- Bracket that hangs one rear rubber damper of a camera gimbal from a drone's belly; 60,000 a year.
- Coordinates: x from the midline (right is negative), y rearward, z up from the ground.
- Fixing: an M2 screw along z at x -12.7, y -45.4. There the bracket is clamped between a shelf at z 33.5 and a cover's post that ends at z 32.5.
- Damper: its axis runs along x at y -54.5, z 38.2. It has a 4 mm neck, 1 mm long, between a button head and its ribbed body. The body starts at x -12.2 and extends toward -x.
- Load: 0.6 N in any direction at full climb, when the 75 g gimbal pulls on four dampers.
- Outdoor air, constant small vibration.

Two faces at right angles are needed, one flat under the shelf and one upright for the damper, and both gaps are 1 mm. One bent strip of 1 mm sheet fits both.

Stainless 304 is stamped and bent with a 1 mm inside radius. The upright is 9 mm wide and rises to z 42.4 with rounded corners, around a 4 mm hole for the damper's neck. The foot runs back beside it to an eye with a 2.3 mm hole for the screw.

The foot is narrowest just ahead of the eye, at 3.2 mm. If nothing else supported it, 0.6 N at a lever of 6.4 mm would give 3.8 / 0.53 = 7 MPa, far below what the steel bears. A relief beside the end of the bend keeps the eye flat. Tumbling takes off the burrs, which could cut the rubber.

The model, in CadQuery:

```python
"""Right tab."""

import math
import cadquery as cq

SHELF = 33.5
COVER_SCREW = (12.7, -45.4)
CLEAR = 2.3
DAMPER_NECK = 4.0
TAB_T = 1.0
REAR_DAMPER = (12.2, -54.5, 38.2)

TAB = dict(front=-59.0, back=-50.0, edge=17.0, top=42.4, eye=2.7, radius=1.0)


def tab_plan():
    x, y = COVER_SCREW
    root, eye = REAR_DAMPER[0] + TAB["radius"], TAB["eye"]

    def corner(px, py):
        return cq.selectors.NearestToPointSelector((px, py, SHELF - TAB_T / 2))

    return (
        cq.Workplane("XY", origin=(0, 0, SHELF - TAB_T))
        .polyline([
            (root, TAB["front"]),
            (TAB["edge"], TAB["front"]),
            (TAB["edge"], y + eye),
            (x - eye, y + eye),
            (x - eye, y - eye),
            (root + 0.6, y - eye),
            (root + 0.6, TAB["back"]),
            (root, TAB["back"]),
        ])
        .close()
        .extrude(TAB_T)
        .edges("|Z and >Y").fillet(2.6)
        .edges(corner(TAB["edge"], TAB["front"])).fillet(1)
        .edges(corner(x - eye, y - eye)).fillet(1)
        .edges(corner(root + 0.6, y - eye)).fillet(0.5)
    )


def make_left_tab():
    x, y, z = REAR_DAMPER
    r = TAB["radius"]
    bend_x, bend_z = x + r, SHELF + r  # centre of the bend
    inner, outer = r * math.sqrt(0.5), (r + TAB_T) * math.sqrt(0.5)

    upright = (
        cq.Workplane("XZ", origin=(0, TAB["back"], 0))
        .moveTo(bend_x, SHELF - TAB_T)
        .lineTo(bend_x, SHELF)
        .threePointArc((bend_x - inner, bend_z - inner), (x, bend_z))
        .lineTo(x, TAB["top"])
        .lineTo(x - TAB_T, TAB["top"])
        .lineTo(x - TAB_T, bend_z)
        .threePointArc((bend_x - outer, bend_z - outer), (bend_x, SHELF - TAB_T))
        .close()
        .extrude(TAB["back"] - TAB["front"])
        .edges("|X and >Z").fillet(4)
    )
    screw = cq.Workplane("XY", origin=(*COVER_SCREW, 30)).circle(CLEAR / 2).extrude(5)
    damper = cq.Workplane("YZ", origin=(x - 2, y, z)).circle(DAMPER_NECK / 2).extrude(3)
    return tab_plan().union(upright).cut(screw).cut(damper)


result = make_left_tab().mirror("YZ")
```
